In a robot's wrist, a bore of 23.99 mm holds two bearings in line, both 24 mm outside. The deeper one is a needle bearing; the nearer one is a ball bearing. When both are home, their outer rings are 7.5 mm apart. The fitter can only reach the ball bearing, so the force that seats the needle bearing has to pass from one outer ring to the other. Allow 2 kN for that.

The part that does this stays in the wrist. Inside it a collar of 15.5 mm turns with the shaft at up to 433 rpm, and grease has to pass along the shaft from one bearing to the other. After assembly the part carries practically nothing. We need 400 a year.

The fitter's push has to go through the outer rings alone; through balls or needles it would mark the races. A ring as wide as the bore allows does that.

It is 23.9 mm outside, 0.09 mm under the bore, so it slides in by hand while both bearings need pressing. The inside is 20 mm. That keeps it 2.25 mm from the turning collar all round, and the gap is the grease's way between the bearings.

The end face is 134 mm², so 2 kN give 15 MPa. Any steel would carry it, and free-cutting 11SMnPb30, turned from bar and parted off, is the quickest to make. The length of 7.5 mm sets the bearings' distance, so the ends are cut parallel.

CAD program (CadQuery, mm):

```python
"""Outer spacer."""

import cadquery as cq

SHAFT_BEARING_X = (18, 24, 31.5)  # ball bearing, spacers, needle bearing
SPACER_L = SHAFT_BEARING_X[2] - SHAFT_BEARING_X[1]

# a drift on the ball bearing's outer ring presses the needle bearing home through it
result = cq.Workplane("XY").circle(23.9 / 2).circle(20 / 2).extrude(SPACER_L)
```
